- One of two upright plates that cross at right angles and carry a level deck, where a marble track turns a corner.
- Along the plate, x is measured from the centre of the bend; z is from the table.
- Base: top face at z = 4, 4 mm thick. Deck: underside at z = 231, 4 mm thick.
- Holes of 3.92 × 4 mm at x = 8.5 and 31.5 in base and deck. A third, at x = −14.5, is in the deck for one plate and in the base for the other.
- The other plate crosses at x = −8.
- Two 4 mm rails cross the plate at x = 14.5 and 25.5, resting at z = 227.
- Load: 4 g balls, and thumbs pressing the rails home.
- No glue; sheet wood. Two per product, 8,000 a year.

The third hole changes ends between the two plates, so a single shape can serve for both, one of them upside down. It is laser-cut from 4 mm birch plywood. Both ends carry the same two tabs and the same pair of 4 mm deep rail slots, and a slot from mid-height to the top lets the plates cross.

That slot leaves a leg 9 mm wide and 113 mm long, free at its upper end. The third tab, at x = −14.5, ties the leg to the deck, or to the base on the inverted plate. It also lets the deck on only the right way up.

Slots are 3.92 mm wide, so they grip a 4 mm sheet, and have 0.4 mm lead-ins. The ends reach x = 33.5 to take the outer tabs; between them the plate narrows to 23.5. Triangular windows in seven bays lighten it, with diagonals that brace it against sideways push.

The model, in CadQuery:

```python
"""Tower a, drawn flat: x is along the plate, y is the height from the table."""

from math import copysign, sqrt

import cadquery as cq

T = 4
TIGHT = 0.08
LEAD_IN = 0.4  # on every tab's tip and every lap's mouth
GLOBE_X = 95
GAUGE = 7
RAIL_HALF = (GAUGE + T) / 2
SIDE_TAB = 11.5
BEND_R = 20
SET_BACK = 8
TOWER_TABS, TOWER_BACK, KEY_TAB = (BEND_R - SIDE_TAB, BEND_R + SIDE_TAB), -19, -14.5
TRACK_Y = 38
BENDS = {  # centre, turn in plan, height, right-handed
    "A": (-139, TRACK_Y + BEND_R, 270, 231, True),
    "B": (-139, 248, 180, 180, True),
    "C": (-31, TRACK_Y + BEND_R, 270, 210, True),
    "D": (-71, 195, 90, 167, False),
    "E": (-148, 195, 180, 140, False),
    "F": (-148, 118, 270, 113, False),
    "G": (GLOBE_X - BEND_R, TRACK_Y + BEND_R, 0, 210, False),
}


def sheet(*outlines):
    """Closed outlines, extruded to the sheet's thickness."""
    sketch = cq.Workplane("XY", origin=(0, 0, -T / 2))
    for points in outlines:
        sketch = sketch.polyline(points).close()
    return sketch.extrude(T)


def tongue(width, root, tip, x=0):
    """A tab along y, with a lead-in at its tip."""
    half, neck = width / 2, tip - copysign(LEAD_IN, tip - root)
    return [(x - half, root), (x + half, root), (x + half, neck), (x + half - LEAD_IN, tip), (x - half + LEAD_IN, tip), (x - half, neck)]


def tabs(xs, root, length, way):
    return sheet(*[tongue(length, root, root + way * T, x) for x in xs])


def laps(xs, floor, mouth):
    """Slots that grip a crossing sheet."""
    half, neck = (T - TIGHT) / 2, mouth - copysign(LEAD_IN, mouth - floor)
    return sheet(*[
        [(x - half, floor), (x + half, floor), (x + half, neck), (x + half + LEAD_IN, mouth), (x - half - LEAD_IN, mouth), (x - half, neck)]
        for x in xs
    ])


def truss(x0, x1, y0, y1, bays, web=4):
    """Triangular windows between diagonals that run to and fro."""
    pitch = (y1 - y0 + web) / bays
    gap = web / 2 * sqrt(1 + (pitch / (x1 - x0)) ** 2)
    run = (x1 - x0) * (1 - gap / (pitch - web))
    windows = []
    for k in range(bays):
        low, high = y0 + k * pitch, y0 + (k + 1) * pitch - web
        a, b, way = (x0, x1, run) if k % 2 else (x1, x0, -run)
        windows.append([(a, low), (a + way, low), (a, high - gap)])
        windows.append([(b, high), (b - way, high), (b, low + gap)])
    return sheet(*windows)


key = "A"

top, inner, waist, outer = BENDS[key][3], TOWER_BACK, 23.5, TOWER_TABS[1] + T / 2
plate = sheet([(inner, T), (outer, T), (outer, 10), (waist, 22), (waist, top + T - 22), (outer, top + T - 10), (outer, top), (inner, top)])
for end, way in ((T, -1), (top, 1)):
    plate = plate.union(tabs(TOWER_TABS, end, T, way))
    plate = plate.cut(laps((BEND_R - RAIL_HALF, BEND_R + RAIL_HALF), end - way * T, end))

result = (
    plate.union(tabs([KEY_TAB], top, T, 1))
    .cut(laps([-SET_BACK], (top + T) / 2, top))
    .cut(truss(-2, waist - 4, 3 * T, top - 2 * T, round(top / 32)))
)
```
